This is the middle section of a tiny servo's housing, 500,000 a year, carrying motor, potentiometer and gear axles between two covers of 20.2 x 8.5 mm that meet it at z = 6.1 and 14.4 (x, y from the centre). From below come a 6 mm motor at x = 6.15 (boss 2.6 x 0.7) and a 6 mm potentiometer at x = -5.9 (shaft 1, key pin 0.9 at y = 2.2), both faces at z = 11.1; above, pins of 1 and 0.8 mm stand at x = -1.7 and 2.4, feet at z = 11.4 and 11.1, and wheels of 6.10, 6.56 and 6.53 mm turn at x = 2.4, -1.7 and -5.9, undersides at z = 12.35, 13.2 and 14.05. Screws of 0.8 mm pass at (-8.85, -3) and (8.85, 3), locating pegs sit at the mirrored corners, a board's top lies at z = 4, a 2.55 x 0.85 mm ribbon leaves above it at -x, and shafts press sideways with up to 15 N.

Every axle has to be placed by one piece, so I mould it in PC with a single deck across it, drawn straight along z and parted at the lower seam. The deck is 1.05 mm thick with its top at z = 12.15, which leaves a tub 2.25 mm deep for the fast gears. The tub's walls, about 1.2 mm thick at the rim, are cut back round each wheel, 0.12 mm clear of the tips; beside the largest about 0.76 mm remains.

Below the deck, pockets 4 and 2.4 mm deep hold motor and potentiometer with 0.1 mm for glue, and a 2.62 mm hole centres the motor's boss. The pins stand in blind seats with 0.01 mm of play, since a press fit would craze PC. Raised hubs give each fast gear a thrust face 0.05 mm under it. Two ribs run down as prongs to 0.2 mm above the board and keep it down. A tongue closes the lead's slot, and its 0.17 mm rib squeezes the ribbon.

CAD program (CadQuery, mm):

```python
"""Middle case."""

from math import radians, tan
import cadquery as cq

LENGTH = 20.2
WIDTH = 8.5
CORNER_R = 0.5  # leaves 1 mm outside the case screws, measured across the corner
WALL, PLATE = 1, 1.05  # upright walls; floor, deck and roof. They feed the short thinner places beside wheels and screws
DRAFT = 0.6  # degrees
SHUT_OFF = 3  # degrees, where steel shuts on steel
EDGE_R = 0.3
INSIDE_R = 0.2
LEAD_IN = 0.15
LOWER_SEAM = 6.1
UPPER_SEAM = 14.4
DECK = 12.15  # the gear deck is sunk in the middle case
UNDER_DECK = DECK - PLATE
TUB_WALL = 1.3  # above the deck, between the reliefs for the wheels
POST_X, POST_Y = 8.85, 3  # set in so that at least 0.7 mm is left between the holes and the outside
POST_FACE_X, POST_FACE_Y, POST_R = 7.95, 1.45, 0.5  # the posts' inner corner
SCREW_POSTS = [(-POST_X, -POST_Y), (POST_X, POST_Y)]
PEG_POSTS = [(-POST_X, POST_Y), (POST_X, -POST_Y)]
PEG_D, PEG_PLAY = 0.85, 0.05  # the pegs set the case parts to each other
PEG_LENGTH = 1
PEG_HOLE_DEPTH = 3
CASE_SCREW_CLEAR_D = 0.9
OUTPUT_X = -5.9
PIN_A_X = -1.7
PIN_B_X = 2.4
MOTOR_X = 6.15
WHEEL_1 = (27, 0.22, -0.8, 6.1, 5.1)
WHEEL_2 = (26, 0.25, -0.82, 6.56, 5.5)
WHEEL_3 = (26, 0.25, -0.66, 6.53, 5.51)
RUNNING_PLAY = 0.03
END_PLAY = 0.05  # at each thrust face
CLEAR = 0.2  # between pieces that must not touch
TIP_ROOM = 0.12  # round the wheels' tips
SLIP = 0.1  # between pieces that only go together
FACE_1 = 0.6
FACE_2 = 0.6
WHEEL_GAP = 0.25  # more than end play and tilt let two wheels close
GEAR_1_Z = DECK + CLEAR
GEAR_2_Z = GEAR_1_Z + FACE_1 + WHEEL_GAP
GEAR_3_Z = GEAR_2_Z + FACE_2 + WHEEL_GAP
HUB_D, BOSS_D = 2.4, 3.1  # thrust faces in deck and cover: low ones, and tall ones with a full wall round the axle
PIN_A_D = 1
PIN_A_Z = 11.4
PIN_B_D = 0.8
PIN_B_Z = 11.1
PIN_PLAY = 0.01  # a push fit in deck and cover: no press, since PC crazes; the blind holes shut the pins in
MOTOR_D = 6
MOTOR_PILOT_D = 2.6
MOTOR_POCKET_DEPTH = 4
GLUE_PLAY = 0.1
POT_D = 6
POT_POCKET_DEPTH = 2.4
POT_SHAFT_D = 1  # runs in the deck and carries gear 3
POT_KEY_D = 0.9
POT_KEY_Y = 2.2
DECK_HOLES = [(OUTPUT_X, 0, POT_SHAFT_D + RUNNING_PLAY), (OUTPUT_X, POT_KEY_Y, POT_KEY_D + GLUE_PLAY), (MOTOR_X, 0, MOTOR_PILOT_D + 2 * PIN_PLAY)]
BOARD_THICK = 0.8
BOARD_Z = 3.2
BOARD_TOP = BOARD_Z + BOARD_THICK
PRONG_X, PRONG_LENGTH, PRONG_THICK = 0.2, 1.4, 1.2  # keep the board down
CORE_D = 0.85
LEAD_SLOT = 3 * CORE_D + 0.1
GRIP, GRIP_WIDTH = 0.17, 0.5  # a rib on the slot's tongue squeezes the lead by a fifth


def level(z):
    return cq.Workplane("XY", origin=(0, 0, z))


def case_room(end, wall):
    """The inside of a case part at its seam, as far as x = end: four walls, and a post in each corner."""
    start = wall - LENGTH / 2
    post = cq.Sketch().rect(WIDTH, WIDTH).vertices().fillet(POST_R)
    return (
        cq.Sketch()
        .push([((start + end) / 2, 0)])
        .rect(end - start, WIDTH - 2 * wall)
        .reset()
        .rarray(2 * POST_FACE_X + WIDTH, 2 * POST_FACE_Y + WIDTH, 2, 2)
        .each(lambda place: post.moved(place), mode="s")
        .reset()
    )


def pocket_block(x, radius, depth, way):
    """Fills one end of the middle case round a pocket of that radius; way is the end's side."""
    near, end, side = x - way * (radius + WALL), way * (LENGTH - WALL) / 2, (WIDTH - WALL) / 2
    half = [(near, -0.6 * radius), (near + way * (side - 0.6 * radius), -side), (end, -side)]
    points = half + [(a, -b) for a, b in half[::-1]]
    return level(UNDER_DECK).polyline(points).close().extrude(-depth, taper=DRAFT)


def hub(x, top, d=BOSS_D):
    """A thrust hub round an axle, from the deck up."""
    return level(DECK).moveTo(x, 0).circle(d / 2).extrude(top - DECK)


outline = cq.Sketch().rect(LENGTH, WIDTH).vertices().fillet(CORNER_R).reset()
case = level(LOWER_SEAM).placeSketch(outline).extrude(UPPER_SEAM - LOWER_SEAM, taper=DRAFT)
room = (
    level(LOWER_SEAM)
    .placeSketch(case_room(MOTOR_X + WALL, WALL))
    .extrude(UNDER_DECK - LOWER_SEAM, taper=DRAFT)
    .edges("not <Z")
    .fillet(INSIDE_R)
)
case = case.cut(room)

# Floors of the pins' seats, pockets for motor and potentiometer
for x, d, foot in ((PIN_A_X, PIN_A_D, PIN_A_Z), (PIN_B_X, PIN_B_D, PIN_B_Z)):
    case = case.union(level(foot - PLATE).moveTo(x, 0).circle(d / 2 + WALL).extrude(UNDER_DECK - foot + PLATE))
flare = (UNDER_DECK - LOWER_SEAM) * tan(radians(DRAFT))  # the draft's share between lower seam and deck
for x, d, depth, way in ((MOTOR_X, MOTOR_D, MOTOR_POCKET_DEPTH, 1), (OUTPUT_X, POT_D, POT_POCKET_DEPTH, -1)):
    pocket = (
        level(LOWER_SEAM)
        .moveTo(x, 0)
        .circle((d + GLUE_PLAY) / 2 + flare)
        .extrude(UNDER_DECK - LOWER_SEAM, taper=DRAFT)
        .edges(">Z")
        .fillet(EDGE_R)
    )
    case = case.union(pocket_block(x, d / 2, depth, way)).cut(pocket)

# Tub for the fast gears, relieved round their wheels
tub = (
    level(UPPER_SEAM)
    .placeSketch(case_room(LENGTH / 2 - TUB_WALL, TUB_WALL))
    .extrude(DECK - UPPER_SEAM, taper=DRAFT)
    .edges("not >Z")
    .fillet(INSIDE_R)
)
case = case.cut(tub)
for x, wheel, z in ((PIN_B_X, WHEEL_1, GEAR_1_Z), (PIN_A_X, WHEEL_2, GEAR_2_Z), (OUTPUT_X, WHEEL_3, GEAR_3_Z)):
    case = case.cut(level(z - LEAD_IN).moveTo(x, 0).circle(wheel[3] / 2 + TIP_ROOM).extrude(UPPER_SEAM))

# Thrust hubs under gears 1, 2 and 3; the second stands clear of wheel 1, and half of the third runs on up past wheel 2
case = case.union(hub(PIN_B_X, GEAR_1_Z - END_PLAY, HUB_D))
wheel_1_room = level(DECK).moveTo(PIN_B_X, 0).circle(WHEEL_1[3] / 2 + TIP_ROOM).extrude(UPPER_SEAM - DECK)
case = case.union(hub(PIN_A_X, GEAR_2_Z - END_PLAY).cut(wheel_1_room))
case = case.union(hub(OUTPUT_X, GEAR_2_Z - WHEEL_GAP))
half_hub = (
    level(DECK)
    .moveTo(OUTPUT_X, BOSS_D / 2)
    .threePointArc((OUTPUT_X - BOSS_D / 2, 0), (OUTPUT_X, -BOSS_D / 2))
    .close()
    .extrude(GEAR_3_Z - END_PLAY - DECK)
)
case = case.union(half_hub)

# Seats of the pins, bearing of the potentiometer's shaft, hole for its key, seat of the motor's pilot
for x, d, foot, gear_z in ((PIN_A_X, PIN_A_D, PIN_A_Z, GEAR_2_Z), (PIN_B_X, PIN_B_D, PIN_B_Z, GEAR_1_Z)):
    case = (
        case.copyWorkplane(cq.Workplane("XY", origin=(x, 0, gear_z - END_PLAY)))
        .cskHole(d + PIN_PLAY, d + 2 * SLIP, 60, gear_z - END_PLAY - foot)
    )
for x, y, d in DECK_HOLES:
    underside = cq.Plane(origin=(x, y, UNDER_DECK), xDir=(1, 0, 0), normal=(0, 0, -1))
    case = case.copyWorkplane(cq.Workplane(underside)).cskHole(d, d + 2 * SLIP, 60, UPPER_SEAM - UNDER_DECK)
    case = case.cut(cq.Workplane(underside).circle(d / 2 + SLIP).extrude(EDGE_R))

# Corner holes and pegs
# Holes down from the seam: through for the case screws, blind for the pegs of the part above
case = case.copyWorkplane(level(UPPER_SEAM)).pushPoints(SCREW_POSTS).hole(CASE_SCREW_CLEAR_D)
case = (
    case.copyWorkplane(level(UPPER_SEAM))
    .pushPoints(PEG_POSTS)
    .circle((PEG_D + PEG_PLAY) / 2)
    .cutBlind(-PEG_HOLE_DEPTH, taper=DRAFT)
)
pegs = level(LOWER_SEAM).pushPoints(PEG_POSTS).circle(PEG_D / 2).extrude(-PEG_LENGTH).edges("<Z").chamfer(LEAD_IN)
case = case.union(pegs)

# Ribs that run on as prongs: they enter the bottom cover and stand over the board
rib_y = WIDTH / 2 - WALL - 0.1 - PRONG_THICK / 2
ribs = (
    level(UNDER_DECK)
    .pushPoints([(PRONG_X, rib_y + 0.1), (PRONG_X, -rib_y - 0.1)])
    .rect(PRONG_LENGTH + 2 * flare, PRONG_THICK + 0.2 + 2 * flare)
    .extrude(LOWER_SEAM - UNDER_DECK, taper=DRAFT)
)
prongs = (
    level(LOWER_SEAM)
    .pushPoints([(PRONG_X, rib_y), (PRONG_X, -rib_y)])
    .rect(PRONG_LENGTH, PRONG_THICK)
    .extrude(BOARD_TOP + CLEAR - LOWER_SEAM, taper=DRAFT)
)
case = case.union(ribs).union(prongs)

# Tongue that closes the lead's slot, and the rib that grips the lead
tongue_z = BOARD_TOP + CORE_D
foot, top = (LEAD_SLOT / 2 - SLIP + (height - BOARD_TOP) * tan(radians(SHUT_OFF)) for height in (tongue_z, LOWER_SEAM))
tongue = (
    cq.Workplane("YZ", origin=(-LENGTH / 2, 0, 0))
    .polyline([(-foot, tongue_z), (foot, tongue_z), (top, LOWER_SEAM), (-top, LOWER_SEAM)])
    .close()
    .extrude(WALL)
)
grip = (
    level(tongue_z)
    .moveTo((WALL - LENGTH) / 2, 0)
    .rect(GRIP_WIDTH, LEAD_SLOT - 2 * SLIP)
    .extrude(-GRIP)
)
case = case.union(tongue).union(grip)

result = case
```
